- Covers the lock of a cord-worked prosthetic elbow and keeps sleeves and dust out of it.
- Datum: the elbow axis, with x down the hanging arm.
- Lock frame inside: 28.4 mm wide along the axis, 41 across at its top, with a 40 mm toothed disc. An M3 thread in its side lies at x = -23.8, in a face 20.5 from the middle.
- Turntable above: 62 mm round, underside at x = -27.5.
- A 10 mm axle passes through. Moving side straps lie 26.5 either side of the middle.
- The forearm swings round outside a 26.8 mm radius. Toward the turntable it is hollowed further, to clear the cap's flare at the full bend of 135°.
- With the elbow locked at 85°, a 4 × 30 mm cross pin is driven into the axle at 78° from x. It must also come out for repair.
- Load: knocks only. 10 a year.

The cap has to go on over the assembled frame and disc, before the axle and its pin, so it is a cup, open toward the turntable and pushed on from below. It is round about the axis at 26 mm radius, 0.8 inside the forearm's sweep, and flares to 61.6 across to meet the turntable. Its sides are 26 from the middle, 0.5 clear of the straps.

With knocks as its only load, a 2 mm wall of PA12 will do, and sintering forms flare and inner rib without tools.

One M3 screw holds it. A rib reaches inward to the frame's side, so the screw pulls on solid plastic and doesn't bend the wall; the head sits deep in a 6 mm hole. The axle passes through 11 mm holes. Two 5 mm holes lie in line with the cross pin at the 85° lock: the pin is driven in at one and out at the other. Left open, they would let dust in on the toothed disc. So each is closed with a patch of adhesive tape once the pin is in, before the forearm goes on. The patch is 10 mm across and at most 0.3 thick, which leaves 0.5 of the 0.8 gap to the forearm; it peels off for repair.

The model, in CadQuery:

```python
"""Elbow cap."""

import math
import cadquery as cq

RIGHT, LEFT = -1, 1
ELBOW_BEND = {RIGHT: 85, LEFT: 79.5}
CLEARANCE = {2: 2.4, 2.5: 2.9, 3: 3.4, 4: 4.5, 5: 5.5}
BASE_D = 62
BASE_TO = -27.5
SECTOR_PIN_D = 4
SECTOR_PIN_ANGLE = 163
FRAME_FOOT_HALF = 20.5
ELBOW_AXLE_D = 10
ELBOW_CAP_R, ELBOW_CAP_HALF, ELBOW_CAP_WALL, CAP_SCREW_X = 26, 26, 2, -23.8


def polar(r, angle):
    return r * math.cos(math.radians(angle)), r * math.sin(math.radians(angle))


def elbow_cap_body(wall=0):
    """Round about the axis, and flaring to the turntable."""
    r, half = ELBOW_CAP_R - wall, ELBOW_CAP_HALF - wall
    top_x, top_y = BASE_TO - wall, BASE_D / 2 - wall
    touch = math.degrees(math.atan2(top_y, top_x) - math.acos(r / math.hypot(top_x, top_y)))
    body = (
        cq.Workplane("XY")
        .moveTo(*polar(r, -touch))
        .threePointArc((r, 0), polar(r, touch))
        .lineTo(top_x, top_y)
        .lineTo(top_x, -top_y)
        .close()
        .extrude(half, both=True)
    )
    flare = (
        cq.Workplane("XY")
        .polyline([
            (top_x, 0),
            (top_x, (BASE_D - 0.4) / 2 - wall),
            (0, (BASE_D + 2) / 2 - wall),
            (r + 1, (BASE_D + 2) / 2 - wall),
            (r + 1, 0),
        ])
        .close()
        .revolve(360, (0, 0, 0), (1, 0, 0))
    )
    return body.intersect(flare)


rib = cq.Workplane("XZ", origin=(CAP_SCREW_X, FRAME_FOOT_HALF + 0.1, 0))
room = elbow_cap_body(ELBOW_CAP_WALL).cut(
    rib.center(-2.25, 0).rect(15.5, 10).extrude(-20).edges("|Y").fillet(4)
)

axle_hole = cq.Workplane("XY").circle((ELBOW_AXLE_D + 1) / 2).extrude(ELBOW_CAP_HALF, both=True)
pin_way = (*polar(1, SECTOR_PIN_ANGLE - ELBOW_BEND[RIGHT]), 0)
pin_hole = (
    cq.Workplane(cq.Plane((0, 0, 0), (0, 0, 1), pin_way))
    .circle((SECTOR_PIN_D + 1) / 2)
    .extrude(ELBOW_CAP_R + 5, both=True)
)

cap = (
    elbow_cap_body()
    .cut(room)
    .cut(axle_hole)
    .cut(pin_hole)  # the cross pin is driven in at one hole and out at the other; tape then closes both
    .cut(rib.circle(CLEARANCE[3] / 2).extrude(-20))
    .cut(rib.workplane(offset=-2).circle(6 / 2).extrude(-18))
)

result = cap
```
